An ROV's electronics lie in a clear acrylic tube, 114 mm outside, held at two places by a cradle below and a band above. Design the cradle. Ten a year.

Everything is measured from the tube's axis. A 3 mm rubber strip, 12 mm wide, lies round the tube; squeeze it by about 0.4 mm and let no metal touch the acrylic. The band closes on the cradle in the plane of the axis, with M4 screws 73 mm to either side.

Two horizontal panels carry the cradle. Their tops are 33 mm below the axis, their inner edges 62 mm to either side, and M4 screws come up through them at 88 mm. Leads pass beneath: stay within 71 mm of the axis there.

The tube lifts each cradle with up to 20 N in water; a knock adds 60 N. Salt water.

The loads are small; what matters is a true seat. Uneven pressure would strain the acrylic, so the cradle is milled from 12 mm 6061 plate, as wide as the rubber strip, and anodised against salt water.

Its bore has a radius of 57 + 3 - 0.4 = 59.6 mm. When the band's screws are tight, metal meets metal at the tube's axis and the rubber is squeezed by about 0.4 mm, whatever the torque.

The ring is 8 mm thick, so it reaches 67.6 mm below the axis and clears the leads. Where it passes between the panels, its fillets reach 61.3 mm from the middle, just inside their edges.

Shoulders out to 79 mm hold blind M4 threads, 14 mm deep, for the band. Feet 10 mm thick reach out to 100 mm, with M4 threads right through for the screws from below. Inside corners have a 4 mm radius for the cutter.

The part in OpenSCAD (millimetres):

```openscad
// Cradle.

$fn = 192;

PITCH = 0.7;  // M4, metric coarse
PANEL_T = 12;
CENTRE_Z = 162;
CENTRE_TOP = CENTRE_Z + PANEL_T;
MAIN_D = 114;
MAIN_Z = 207;
CRADLE_WALL = 8;
CRADLE_EAR = 79;
CRADLE_FOOT = 100;
CRADLE_FOOT_T = 10;
CRADLE_SCREW_Y = 88;
BAND_SCREW_Y = 73;
LINER_T = 3;
LINER_SQUEEZE = 0.4;  // band and cradle close metal to metal, and only the rubber presses the acrylic
CRADLE_R = MAIN_D / 2 + LINER_T - LINER_SQUEEZE;
BOTH = [1, -1];
eps = 0.01;

// A blind tapped hole below z = 0: the thread, three pitches of core hole, the drill's point.
module tapped(d, depth) {
    core = (d - PITCH) / 2;
    floor_z = -depth - 3 * PITCH;
    rotate_extrude()
        polygon([
            [0, eps], [d / 2, eps], [d / 2, -depth], [core, -depth],
            [core, floor_z], [0, floor_z - 0.6 * core]
        ]);
}

CUTTER_R = 4;  // the least inside corner of routed and milled outlines
FOOT_R = 2;    // upper corners of the feet
CRADLE_DROP = MAIN_Z - CENTRE_TOP;

module foot_plate() {
    hull() {
        translate([-CRADLE_FOOT, -CRADLE_DROP])
            square([2 * CRADLE_FOOT, CRADLE_FOOT_T - FOOT_R]);
        for (s = BOTH)
            translate([s * (CRADLE_FOOT - FOOT_R), CRADLE_FOOT_T - CRADLE_DROP - FOOT_R])
                circle(FOOT_R);
    }
}

module section() {
    difference() {
        intersection() {
            // round the inside corners
            offset(r = -CUTTER_R) offset(delta = CUTTER_R)
                union() {
                    circle(CRADLE_R + CRADLE_WALL);
                    translate([-CRADLE_EAR, -CRADLE_DROP])
                        square([2 * CRADLE_EAR, CRADLE_DROP]);
                    foot_plate();
                }
            // the lower half
            translate([-CRADLE_FOOT - 1, -CRADLE_FOOT])
                square([2 * CRADLE_FOOT + 2, CRADLE_FOOT]);
        }
        circle(CRADLE_R);
    }
}

module cradle() {
    difference() {
        linear_extrude(PANEL_T) section();
        for (s = BOTH) {
            translate([s * BAND_SCREW_Y, 0, PANEL_T / 2])
                rotate([-90, 0, 0])
                    tapped(4, 14);
            translate([s * CRADLE_SCREW_Y, 0, PANEL_T / 2])
                rotate([90, 0, 0])
                    cylinder(h = CRADLE_DROP + 1, r = 2);  // M4
        }
    }
}

cradle();
```
